This is the outer half of a drone's right elevon, which steers in air and under water. Axes: x outboard, y aft, z up.

- It continues an inner half that ends at x = 435. That half has a tongue 10 mm long, which follows the section 0.95 mm inside its surface, but only aft of y = -91; the nose has none. All drive comes through this joint: 0.46 N m in use, up to 2.2 with the servo stalled.
- A fixed rib's face stands at x = 673.75.
- Both halves turn ±30° on a 2.5 mm pin at y = -99, z = 18.5, pushed in from outboard.
- A fixed hinge lug, 4 mm wide with an eye of 3.6 radius, is centred on x = 435.
- The wing's surfaces at the hinge lie at z = 25.4 and -21.4 inboard, 24.6 and -18.2 outboard. They close to a 2.4 mm edge at y = 10 and 13.
- The fixed skins end at y = -104 above and -105 below.

It must flood and drain by itself. Salt water, sun; 40 a year.

A hollow shell with a wall across its outer end suits a load of only 2.2 N m, and printing gives it in one piece. I use PA12 with 0.8 mm walls and one 1 mm web at mid-length. The inner end is open and takes the tongue with 0.15 mm for glue.

The nose is round about the pin, so the gap under the upper skin stays the same as it turns. Below, it is bevelled at 36°, so that it can droop 30°. Solid knuckles at the ends are reamed to 2.55 for the pin, with a lead-in for its point.

At the inner end a pocket leaves 0.3 mm beside the lug, which locates the elevon. The outer end keeps 2.5 mm from the rib, for heat and printing scatter. Each cell has a 24 x 6 slot below near the tail and a 20 x 5 slot high in the nose, for water and air. A 22 mm hole runs through the web and the end wall.

The model, in FreeCAD:

```python
"""Right outer elevon."""

import math

import FreeCAD as App
import Part
from FreeCAD import Vector

HALF_SPAN = 750
ROOT_LE, TIP_LE, ROOT_TE, TIP_TE = -486, -233, 4, 14
THICKNESS, CAMBER = 0.172, 0.027  # shares of the chord
REFLEX = {1: (0.007, 0.3), -1: (0.029, 0.2)}  # how far each surface sinks aft, and from where; the section's own moment is +0.01, nose up
TE_HALF = 1.2
REAR_SPAR_Y = -111
RIB = 1.5
SERVO_RIB = 435
OUTER_RIB = 674.5
ELEVON_OUT, ELEVON_GAP = OUTER_RIB - RIB / 2, 2.5
LUG, LUG_GAP = 4, 0.3  # width of a hinge lug; the gap on each side of it
ELEVON_JOINT = SERVO_RIB  # two halves, to suit the sintering bed
HINGE_Y = -99
HINGE_Z = 18.5
PIN_D = 2.5
EYE_R = 3.6
ELEVON_WALL = 0.8
BEVEL = 36
KNUCKLE = 7
PIN_BORE = 2.55
ELEVON_DRAIN, ELEVON_VENT, ELEVON_HOLE = (24, 6), (20, 5), (-58, 0, 22)  # the hole through all walls: y, z, diameter
LINK_Z = 49
FIN_BACK = 49
X_AXIS = Vector(1, 0, 0)


def leading(x):
    return ROOT_LE + (TIP_LE - ROOT_LE) * abs(x) / HALF_SPAN


def trailing(x):
    return ROOT_TE + (TIP_TE - ROOT_TE) * abs(x) / HALF_SPAN


def wing(x, y, side):
    """Height of the plain wing's upper (1) or lower (-1) surface: a NACA four-digit thickness on a mean line that is arched in front and reflexed behind."""
    chord = trailing(x) - leading(x)
    f = max((y - leading(x)) / chord, 0)
    half = 5 * THICKNESS * (0.2969 * math.sqrt(f) - 0.126 * f - 0.3516 * f**2 + 0.2843 * f**3 - 0.1036 * f**4)
    sink, start = REFLEX[side]
    t = max(f - start, 0) / (1 - start)
    return chord * (4 * CAMBER * f * (1 - f) + side * half - sink * 27 / 4 * t * t * (1 - t)) + side * TE_HALF * f


def curve(points):
    spline = Part.BSplineCurve()
    spline.interpolate(Points=points, Parameters=[float(k) for k in range(len(points))])
    return spline.toShape()


def block(xs, ys, zs):
    return Part.makeBox(xs[1] - xs[0], ys[1] - ys[0], zs[1] - zs[0], Vector(xs[0], ys[0], zs[0]))


def slot(at, size, across, way):
    """A round-ended slot, long in x, that runs from its centre point along way."""
    length, width = size
    tip, out, edge = X_AXIS * (length / 2), X_AXIS * ((length - width) / 2), across * (width / 2)
    sides = [
        Part.LineSegment(at - out - edge, at + out - edge),
        Part.Arc(at + out - edge, at + tip, at + out + edge),
        Part.LineSegment(at + out + edge, at - out + edge),
        Part.Arc(at - out + edge, at - tip, at - out - edge),
    ]
    return Part.Face(Part.Wire([s.toShape() for s in sides])).extrude(way)


def spaced(a, b, count):
    return [a + (b - a) * k / (count - 1) for k in range(count)]


def elevon_section(x, inset=0):
    """A round nose about the hinge pin, the wing's two surfaces, and a bevel below that lets it droop."""
    top = lambda y, side: wing(x, y, side) - side * inset
    rake, lean = math.atan(wing(x, HINGE_Y, 1) - wing(x, HINGE_Y + 1, 1)), math.radians(BEVEL)
    r = (top(HINGE_Y, 1) - HINGE_Z) * math.cos(rake)
    on_nose = lambda turn: Vector(x, HINGE_Y + r * math.sin(turn), HINGE_Z + r * math.cos(turn))
    crown, chin = on_nose(rake), on_nose(-math.pi / 2 - lean)
    heel = chin.y + (chin.z - top(HINGE_Y + 22, -1)) * math.tan(lean)
    end = trailing(x) - 4 * inset
    upper = [crown] + [Vector(x, y, top(y, 1)) for y in spaced(crown.y, end, 5)[1:]]
    lower = [Vector(x, y, top(y, -1)) for y in spaced(end, heel, 5)]
    return Part.Wire([
        Part.Arc(chin, on_nose(-math.pi / 4), crown).toShape(),
        curve(upper),
        Part.LineSegment(upper[-1], lower[0]).toShape(),
        curve(lower),
        Part.LineSegment(lower[-1], chin).toShape(),
    ])


def elevon_run(x0, x1, inset=0):
    return Part.makeLoft([elevon_section(x, inset) for x in (x0, x1)], True, True)


def on_pin(x):
    return Vector(x, HINGE_Y, HINGE_Z)


def make_right_outer_elevon():
    """A thin shell with a solid knuckle at each end, which is reamed for the pin, and at each rib's lug."""
    x0, x1 = ELEVON_JOINT + 0.05, ELEVON_OUT - ELEVON_GAP
    cells = [(ELEVON_JOINT - 1, 555), (556, x1 - 1.2)]

    inside = [block(cell, (REAR_SPAR_Y, FIN_BACK), (-LINK_Z, LINK_Z)) for cell in cells]
    hollow = inside[0].fuse(inside[1]).common(elevon_run(x0, x1, ELEVON_WALL))
    for x in (x0, x1):
        hollow = hollow.cut(block((x - KNUCKLE, x + KNUCKLE), (REAR_SPAR_Y, HINGE_Y + KNUCKLE), (HINGE_Z - 5, LINK_Z)))
    cuts = [hollow]

    for a, b in cells:  # each cell floods and drains by a slot under its tail, and breathes by one high in its nose, under the skin's lip
        middle = (a + b) / 2
        cuts.append(slot(Vector(middle, trailing(a) - 12, 1), ELEVON_DRAIN, Vector(0, 1, 0), Vector(0, 0, -12)))
        cuts.append(slot(Vector(middle, HINGE_Y, HINGE_Z + 2), ELEVON_VENT, Vector(0, 0, 1), Vector(0, -12, 0)))

    reach = LUG / 2 + LUG_GAP
    start = on_pin(SERVO_RIB - reach)
    corners = [start + Vector(0, y, z) for y, z in ((-12, 13), (-12, -13), (-1, -13), (3.5, -2.5), (2.3, 3.4))]
    lug = Part.Face(Part.makePolygon(corners + corners[:1])).extrude(X_AXIS * (2 * reach))
    eye = Part.makeCylinder(EYE_R + 0.6, 2 * reach, start, X_AXIS)
    cuts.append(lug.fuse(eye).removeSplitter())

    cuts.append(Part.makeCylinder(PIN_BORE / 2, HALF_SPAN, on_pin(0), X_AXIS))
    cuts.append(Part.makeCylinder((PIN_D + 0.5) / 2, x1 - x0 - 2 * (KNUCKLE + 1), on_pin(x0 + KNUCKLE + 1), X_AXIS))
    lead = 0.8  # a lead-in at the mouth of each reamed hole
    for x in (x0 + KNUCKLE, x1):
        cuts.append(Part.makeCone(PIN_BORE / 2 - 0.2, PIN_BORE / 2 + lead + 0.2, lead + 0.4, on_pin(x - lead - 0.2), X_AXIS))
    y, z, d = ELEVON_HOLE
    cuts.append(Part.makeCylinder(d / 2, HALF_SPAN, Vector(0, y, z), X_AXIS))

    elevon = elevon_run(x0, x1)
    for tool in cuts:
        elevon = elevon.cut(tool)
    return elevon.removeSplitter()


result = make_right_outer_elevon()
Part.show(result)
```
